Stiff grease clings to the wall of a pump's tank and never reaches the outlet. A scraper on the main shaft has to bring it down, turning at 35 rpm.

Take heights from the underside of the shaft's hub and radii from its axis.

- **Hub:** flat side at radius 20, 40 wide and 40 high; the scraper is carried from here only.
- **Tank inside:** radius 111 up to height 23, widening evenly to 154 at height 101, straight above. Clear the wall up to height 299, with a gap of about 4.
- **Floor:** screw heads up to height 0.3 at radius 100.
- **Fixed blades:** they hang within radius 97, down to height 85.

In cold grease the drive spends up to 30 N m on stirring; let the scraper bear it all. That torque should stay low, since the motor has little to spare. 300 a year.

The tank's outline dictates the outer edge, and the torque dictates how little plate should stand behind it. A single laser-cut blank follows neck, cone and shell without a joint, and is welded to the hub on edge, then zinc-plated.

- **Width:** stirring torque grows with the swept area, so the plate is 18 wide at the cone's top and only 12 at its tip. The whole face is 7,300 mm².
- **Arm:** 32 high at the hub, with its lower edge at height 4, clear of the screw heads.
- **Inner edge:** stays about 20 clear of the fixed blades at their lower ends, and more above.
- **Thickness 10:** 30 N m at the mean radius of 107 is 280 N. At the hub it bends the arm by 280 × 87 / (32 × 10² / 6) = 46 MPa. It also acts 80 above the arm's middle, which adds a twist of about 26 MPa. S355 has ample room for both.

The inner corners are rounded to 15 and 30, where the plate turns upward.

CAD program (CadQuery, mm):

```python
"""Scraper. Lies flat: x is the distance from the shaft's axis, y the height over the hub's underside."""

import cadquery as cq

PADDLE_Z = 246
PADDLE_HUB = 40
TANK_R, NECK_R, TANK_T = 155.5, 112.5, 1.5
CONE_BOTTOM = 269
CONE_TOP = 347
SCRAPER_T, SCRAPER_GAP, SCRAPER_TOP, SCRAPER_ARM_W = 10, 4, 545, 32
SCRAPER_WIDTHS = 18, 18, 12  # at the neck, at the cone's top and at the tip


def plate(points, thickness):
    """A plate through points (u, v), or (u, v, radius) where the corner is rounded."""
    body = cq.Workplane("XY").polyline([p[:2] for p in points]).close().extrude(thickness / 2, both=True)
    for u, v, radius in (p for p in points if len(p) == 3):
        body = body.edges(cq.selectors.NearestToPointSelector((u, v, 0))).fillet(radius)
    return body


hub, neck, wall = PADDLE_HUB / 2, NECK_R - TANK_T - SCRAPER_GAP, TANK_R - TANK_T - SCRAPER_GAP
low, high, knee, hip, top = hub - SCRAPER_ARM_W / 2, hub + SCRAPER_ARM_W / 2, CONE_BOTTOM - PADDLE_Z, CONE_TOP - PADDLE_Z, SCRAPER_TOP - PADDLE_Z
neck_w, hip_w, tip_w = SCRAPER_WIDTHS
scraper = plate([(hub, low), (neck, low, 3), (neck, knee), (wall, hip), (wall, top, 5), (wall - tip_w, top, 5), (wall - hip_w, hip + hip_w / 4, 30),
                 (neck - neck_w, high, 15), (hub, high)], SCRAPER_T)

result = scraper
```
